- Sits between a quadcopter's video transmitter and the deck that it is screwed to. It should soften vibration and let the transmitter's underside cool.
- Transmitter: 33.5 x 33.5 mm, corners R2.5, flat underneath, up to 9 W.
- Datum: the transmitter's centre. Four M2x16 screws on a 25.5 mm square pass down through it; 11.5 mm of each is inside the transmitter.
- They end in nuts 3 mm deep, flush with the deck's top face. They need at least 2 mm of thread and mustn't come out below.
- Air moves along the aircraft, front to back.
- Stay within the transmitter's outline.
- Outdoors, -20 to 40 °C; 2,000 a year.

The screws set the thickness. Each has 16 - 11.5 = 4.5 mm left below the transmitter. A 2 mm seat leaves 2.5 mm in the nut, enough thread without coming out underneath.

To soften vibration I mould it in TPU. The transmitter rests on two lands, one along each side, and the screws pass through them in 2.2 mm holes, so the clamping force goes straight down through the plastic. That limits how hard they may be tightened: drawn tight, the steel screws tie the transmitter to the deck and carry the vibration past the TPU. TPU also creeps under load, so the screws' tension fades. They are therefore turned only until their heads bear lightly, and thread lock, not tension, keeps them from working loose.

Between the lands runs a channel 19 mm wide and 0.8 mm deep, open at front and back, so air can pass under the transmitter. The 1.2 mm web below it ties the two lands together as one piece. A 14 mm square window in the web opens the middle down to the deck and gives the air more depth there.

The body is 30.5 mm square, with 16 mm wide ears that reach the transmitter's full width at the sides.

CAD program (build123d, mm):

```python
"""Transmitter seat."""

from build123d import *

M2_CLEAR = 2.2
VTX_W = 33.5
VTX_PITCH = 25.5
VTX_SEAT_T, VTX_SEAT_WEB, VTX_SEAT_RECESS, VTX_SEAT_WINDOW, VTX_SEAT_EAR = 2, 1.2, 19, 14, 16
UP = (Align.CENTER, Align.CENTER, Align.MIN)

with BuildPart() as piece:
    with BuildSketch():
        RectangleRounded(VTX_W - 3, VTX_W - 3, 2.5)
        RectangleRounded(VTX_W, VTX_SEAT_EAR, 1)
        RectangleRounded(VTX_SEAT_WINDOW, VTX_SEAT_WINDOW, 2, mode=Mode.SUBTRACT)
        with GridLocations(VTX_PITCH, VTX_PITCH, 2, 2):
            Circle(M2_CLEAR / 2, mode=Mode.SUBTRACT)
    extrude(amount=VTX_SEAT_T)
    with Locations((0, 0, VTX_SEAT_WEB)):  # air passes under the transmitter
        Box(VTX_SEAT_RECESS, VTX_W, VTX_SEAT_T, align=UP, mode=Mode.SUBTRACT)

result = piece.part
```
